A hollow shaft is wanted for the motor of a robot joint, 800 a year. It turns at 3,000 rpm round a Ø19 cable tube that moves slowly inside it.

Measured from the gear end:
- 0 to 12.5: the gear's wave generator, Ø25 bore with two flats 23 apart; it stops on the end face and must run true
- 14.5 to 21.5 and 49 to 56: 6805 bearings, 25 mm bore
- 24 to 42: the rotor, 28 mm bore, bonded
- 65.9 to 67.7: the brake's friction disc, same bore and flats
- 69.7 to 73.1: the encoder ring, same bore and flats; it stops on the far end face, which sets its reading gap

Set screws lock the wave generator and encoder ring on the flats. Torque peaks at 2.9 N m, and a spring loads the bearings with 165 N along the axis. Everything slides on from the ends.

Inside, a 20 mm bore leaves 0.5 mm all round the cable tube. Outside, the diameters step up from both ends to the middle, so each piece slides to its own seat.

I turn it from 7075-T6, which is harder than 6061 under the set screws. The journals are 25.01 mm for a light press. The nose is 24.99, close enough to centre the wave generator, and the tail is 24.97, for pieces slid on by hand. The rotor's seat is 27.94, with room for retaining compound, and a Ø30 collar stops the rotor at 42 mm. The ends of the 28 mm section form the bearing shoulders.

Flats 22.88 mm apart are milled at both ends. They leave 1.44 mm of wall. At 2.9 N m the shear is about 2,900 / (2 × 360 × 1.44) = 3 MPa, so strength is no limit. The total length is 73.1 mm, because both end faces are stops.

The model, in FreeCAD:

```python
"""Motor shaft 25. z points toward the gear: the gear end is at z = 4, the far end at z = -69.1."""

import FreeCAD as App
import Part
from FreeCAD import Vector

SLIDE = 0.03  # play of a hub that is slid on by hand
FLAT_PLAY = 0.12  # across a motor shaft's driving flats; set screws lock wave generator and encoder ring
CLOSE = 0.01  # least play of the wave generator on the shaft's h6 nose
BOND = 0.06  # room for retaining compound
JOURNAL_PRESS = 0.01
READER_H = 0.9
ENCODER_LIP = 0.6

journal, bore, flats = 25, 20, 23
bearing_w, lip, plate = 7, 1.5, 4
reading_gap = 0.4
pillar_length = 20
spigot, cam = 9, 9
stator_l, iron_l, web = 31, 18, 6
brake_h = 14

# the levels of the stack
plate_z = -spigot - plate
web_z = plate_z - stator_l - 1
iron_z = (plate_z + web_z - iron_l) / 2
front_bearing_z = -spigot - lip - bearing_w
rear_bearing_z = web_z - bearing_w
back_z = web_z - web
brake_z = back_z - brake_h
cam_z = 0.5 - spigot
cam_top = cam_z + cam
shaft_top = cam_top + 3.5
board_z = back_z - pillar_length
encoder_z = board_z + READER_H + reading_gap
shaft_end = encoder_z + ENCODER_LIP


def broken(points, edge):
    """A half section (radius, z) with its square outer corners chamfered."""
    turning = sum(a[0] * b[1] - b[0] * a[1] for a, b in zip(points, points[1:] + points[:1]))
    out = []
    for before, here, after in zip(points[-1:] + points[:-1], points, points[1:] + points[:1]):
        corner = Vector(here[0], here[1], 0)
        a = corner - Vector(before[0], before[1], 0)
        b = Vector(after[0], after[1], 0) - corner
        if here[0] > 0 and abs(a.dot(b)) < 1e-6 and a.cross(b).z * turning > 0 and min(a.Length, b.Length) > 2.2 * edge:
            start, end = corner - a * (edge / a.Length), corner + b * (edge / b.Length)
            out += [(start.x, start.y), (end.x, end.y)]
        else:
            out.append(here)
    return out


def section(points):
    """A half section (radius, z), to be revolved about z."""
    return Part.Face(Part.makePolygon([Vector(r, 0, z) for r, z in points + points[:1]]))


def shaft_section():
    """Both ends are eased, so that the bearings slide up to their seats. The end faces stop wave generator and encoder ring."""
    nose, tail, press = (journal - CLOSE) / 2, (journal - SLIDE) / 2, (journal + JOURNAL_PRESS) / 2
    seat, collar = (journal + 3 - BOND) / 2, (journal + 5) / 2
    return broken([(bore / 2, shaft_top), (nose, shaft_top), (nose, -spigot), (press, -spigot - lip), (press, front_bearing_z), (seat, front_bearing_z),
                   (seat, iron_z), (collar, iron_z), (collar, web_z + 0.3), (seat, web_z + 0.3), (seat, web_z), (press, web_z),
                   (press, rear_bearing_z), (tail, rear_bearing_z - 1), (tail, shaft_end), (bore / 2, shaft_end)], 0.3)


def shaft_flats():
    """The lengths that drive the wave generator, and the brake disc and encoder ring."""
    return (cam_z - 0.3, shaft_top), (shaft_end, brake_z + 5)


shaft = section(shaft_section()).revolve(Vector(0, 0, 0), Vector(0, 0, 1), 360)
flat_y = (flats - FLAT_PLAY) / 2
for low, high in shaft_flats():
    for y in (flat_y, -flat_y - 2):
        shaft = shaft.cut(Part.makeBox(journal, 2, high - low, Vector(-journal / 2, y, low)))

result = shaft
Part.show(result)
```
